The rear end of each footboard on a toy building-block scooter should look like an open vent. This piece covers the last two studs there.

Datum: midway between the studs, on the footboard's top face. The studs are 8.0 mm apart, 4.825 mm across and 1.7 mm high. Ahead, a smooth cover ends 4.1 mm from the studs' line; its top is 3.2 mm up, and ours should be level with it. At one end the fender's base begins 8.3 mm from the datum. The piece should not overhang the footboard, which ends 3.9 mm behind the studs' line.

It must press on with a thumb, hold by about 5 N a stud, and come off with a fingernail. Fingers will press on the vent. Grey, with no painting. Indoor toy, 200,000 a year.

Two slots, 1.5 x 12.6 mm, go right through the roof and make the vent. They leave three bars, each 1.6 mm wide. The outer bars lie along the side walls and the middle one crosses a 3.2 mm post, so none spans the opening unsupported when a finger presses.

The body is 15.8 x 7.8 x 3.2 mm, which leaves 0.2 mm to the cover ahead. Below is a hollow 2.1 mm deep, 0.4 mm more than the studs' height. Small ribs on its walls grip each stud at 4.8 mm, an interference of 0.025 mm.

A groove 0.25 mm high and deep runs round the foot for the fingernail. Grey ABS, injection moulded, needs no paint and has the spring that the studs ask for. In the two-plate mould, blades in the cavity meet the core and form the slots, so no slide is needed.

The part in FreeCAD (millimetres):

```python
"""Grille tile."""

import FreeCAD as App
import Part
from FreeCAD import Vector
from math import radians, tan

PITCH = 8.0
PLAY = 0.2  # a piece is this much shorter than the modules that it fills
DRAFT = 0.6
EDGE = 0.15  # radius on outer edges
PLATE_H = 3.2
SOCKET, SOCKET_DEPTH = 4.8, 2.1
WALL, SOCKET_RIB = 1.2, 1.2  # a rib on the wall grips each stud
POST_D = PITCH - SOCKET
TILE_GROOVE = 0.25
GRILLE_L, GRILLE_W, GRILLE_PITCH = 12.6, 1.5, 3.1


def span(modules):
    return modules * PITCH - PLAY


def box_on_base(length, width, height, x=0.0, y=0.0):
    """A box centred on x and y, standing on z = 0."""
    return Part.makeBox(length, width, height, Vector(x - length / 2, y - width / 2, 0))


def rounded_rectangle(length, width, radius, z=0.0, x=0.0):
    """A closed wire about (x, 0), at height z."""
    a, b = length / 2, width / 2
    i, j = a - radius, b - radius
    up = Vector(0, 0, 1)
    wire = Part.Wire([
        Part.makeLine(Vector(a, -j, z), Vector(a, j, z)),
        Part.makeCircle(radius, Vector(i, j, z), up, 0, 90),
        Part.makeLine(Vector(i, b, z), Vector(-i, b, z)),
        Part.makeCircle(radius, Vector(-i, j, z), up, 90, 180),
        Part.makeLine(Vector(-a, j, z), Vector(-a, -j, z)),
        Part.makeCircle(radius, Vector(-i, -j, z), up, 180, 270),
        Part.makeLine(Vector(-i, -b, z), Vector(i, -b, z)),
        Part.makeCircle(radius, Vector(i, -j, z), up, 270, 360),
    ])
    return wire.translated(Vector(x, 0, 0))


def sockets(depth):
    """The hollow underside for two studs, which ribs on its walls grip, and its post"""
    outline = rounded_rectangle(span(1) - 2 * WALL, span(2) - 2 * WALL, 2 * EDGE)
    hollow = Part.Face(outline).extrude(Vector(0, 0, depth))
    ribs = [box_on_base(PITCH, SOCKET_RIB, depth, y=y) for y in (-PITCH / 2, PITCH / 2)]
    ribs.append(box_on_base(SOCKET_RIB, 2 * PITCH, depth))
    for rib in ribs:
        hollow = hollow.cut(rib)
    hollow = hollow.fuse(box_on_base(SOCKET, PITCH + SOCKET, depth)).removeSplitter()
    return hollow.cut(Part.makeCylinder(POST_D / 2, depth))


def hollow_slab(groove, depth=SOCKET_DEPTH):
    """The body of a tile."""
    inset = (PLATE_H - groove) * tan(radians(DRAFT))
    bottom = rounded_rectangle(span(1), span(2), 2 * EDGE, groove)
    top = rounded_rectangle(span(1) - 2 * inset, span(2) - 2 * inset, 2 * EDGE - inset, PLATE_H)
    slab = Part.makeLoft([bottom, top], True, True)
    slab = slab.makeFillet(EDGE, [e for e in slab.Edges if e.CenterOfMass.z > PLATE_H - 0.01])
    slab = slab.fuse(box_on_base(span(1) - 2 * groove, span(2) - 2 * groove, groove)).removeSplitter()
    return slab.cut(sockets(depth))


tile = hollow_slab(TILE_GROOVE)
for x in (-GRILLE_PITCH / 2, GRILLE_PITCH / 2):
    slot = Part.Face(rounded_rectangle(GRILLE_W, GRILLE_L, 2 * EDGE, SOCKET_DEPTH, x))
    tile = tile.cut(slot.extrude(Vector(0, 0, PLATE_H)))

result = tile.removeSplitter()
Part.show(result)
```
